The release of a server power supply's lock is a thin steel tongue; this part gives the thumb something to press. Millimetres from a point in the part's mouth, at half its height and 1.1 left of the tongue's right face: x to the right, y back toward the case, z up.
- The tongue enters 4 deep from the rear. It is a 1 thick angle: top flange x−3.4 to 1.1, z1.5 to 2.5; web x0.1 to 1.1, down to z−2.5.
- A 0.3 barb stands on the flange's left edge, y−1.5 to −3, square face rearward.
- The thumb presses on the right side, toward the left, with up to 30 N. The direction must be evident.
- Room: to x4 on the right and 14 ahead of the mouth, where the supply's handle ends.
- Warm exhaust air, about 50 °C; flame class V0; coloured to be found at a glance.
- It must stay on without glue or tools. 100,000 a year.

Staying on without glue calls for a snap: the socket is 4.1 deep, and a window in its left wall takes the tongue's barb, whose square face then holds the part.

It is moulded in red PC-ABS V0, tough enough to spring over a 0.3 barb. The mould parts on the plane x = 0, with 1° of draft each way on top and bottom; a core drawn from the mouth forms the socket, which tapers slightly inward.

The body is 13.5 long and 8.2 high. Round the socket it has 1.1 walls at the sides. Ahead of it the body narrows to a 3.2 thick blade, which keeps the plastic from becoming a thick lump. Only the top is wide, where the steel flange lies; below, the left side is cut away on a slope.

The thumb's face has 25 dimples, 0.9 across and 0.4 deep, for grip. An arrow raised 0.4 on top shows which way to press.

The model, in FreeCAD:

```python
"""Thumb cap. The origin lies in its mouth, on the parting plane."""

import math

import FreeCAD as App
import Part
from FreeCAD import Vector

PLAY = 0.1
LEAF_T = 1
WEB_X = 65.1
TIP_W = 4.5
TIP_L = 4
TIP_H = 5
BARB_Y = 1.5
CAP_X = 64
CAP_L = 13.5
CAP_H = 8.2

web, face = WEB_X - CAP_X, 0.5


def prism(points, direction):
    """Extrude the closed polygon through the points."""
    corners = [Vector(*p) for p in points]
    return Part.Face(Part.makePolygon(corners + corners[:1])).extrude(direction)


def edges_in(shape, box):
    """Edges whose centre lies in the box."""
    return [e for e in shape.Edges if box.isInside(e.CenterOfMass)]


# 1 degree of draft to either side of the plane x = 0
draft = math.tan(math.radians(1))
side_z = CAP_H / 2 - 5 * draft
drafted = prism(
    [(x, -CAP_L - 1, z) for x, z in [
        (-5, -side_z), (0, -CAP_H / 2), (5, -side_z),
        (5, side_z), (0, CAP_H / 2), (-5, side_z)]],
    Vector(0, CAP_L + 2, 0),
)

cap = prism(
    [(x, y, -CAP_H) for x, y in [
        (0, 0), (-4.5, -4.5 * draft), (-4.5, -5.2), (-2.7, -8.5), (-2.7, -CAP_L),
        (face, -CAP_L), (face, -6), (2.2, -4.4), (2.2, -2.2 * draft)]],
    Vector(0, 0, 2 * CAP_H),
)
cap = cap.makeFillet(1, edges_in(cap, App.BoundBox(-5, -7, -1, 3, -4, 1)))
cap = cap.makeFillet(2, edges_in(cap, App.BoundBox(-3, -9, -1, -2, -8, 1)))
cap = cap.common(drafted)
end = min(cap.Faces, key=lambda f: f.CenterOfMass.y)
cap = cap.makeFillet(0.4, end.Edges)

# only its top is wide, over the tongue's flange
relief = prism(
    [(-5, 0, 1), (-2.7, 0, -2), (-2.7, 0, -CAP_H), (-5, 0, -CAP_H)],
    Vector(0, -CAP_L, 0),
)
cap = cap.cut(relief)

# raised arrow: the way to press
arrow_z = CAP_H / 2 - 0.2
arrow = prism(
    [(0, -1, arrow_z), (-2.8, -3, arrow_z), (0, -5, arrow_z)],
    Vector(0, 0, 0.6),
)
cap = cap.fuse(arrow)

# grip dimples
dimples = [
    Part.makeCylinder(0.45, 0.8, Vector(face - 0.4, -9.7 + 1.35 * i, 1.35 * j), Vector(1, 0, 0))
    for i in range(-2, 3)
    for j in range(-2, 3)
]
cap = cap.cut(dimples)

# socket, widening towards the mouth
depth = TIP_L + PLAY
flare = depth * math.tan(math.radians(0.6))
socket = Part.makeWedge(
    web - TIP_W, -depth, -TIP_H / 2, -TIP_H / 2 - flare, web - TIP_W - flare,
    web, 0, TIP_H / 2, TIP_H / 2 + flare, web + flare,
)
# its slanted side, from the leaf down to the web
upper = Vector(web - TIP_W, -depth, TIP_H / 2 - LEAF_T - PLAY)
lower = Vector(web - LEAF_T - PLAY, -depth, -TIP_H / 2)
slant = lower - upper
outward = Vector(slant.z, 0, -slant.x).normalize()
a, b = upper - slant, lower + slant
corner = prism(
    [(a.x, -depth, a.z), (b.x, -depth, b.z), (a.x, -depth, b.z)],
    outward * flare + Vector(0, depth, 0),
)
cap = cap.cut(socket.cut(corner))

# window for the barb
window = Part.makeBox(
    2, BARB_Y + PLAY + 0.15, LEAF_T + 0.3,
    Vector(web - TIP_W - 2, -2 * BARB_Y - PLAY, TIP_H / 2 - LEAF_T - 0.3),
)
cap = cap.cut(window)

result = cap.removeSplitter()
Part.show(result)
```
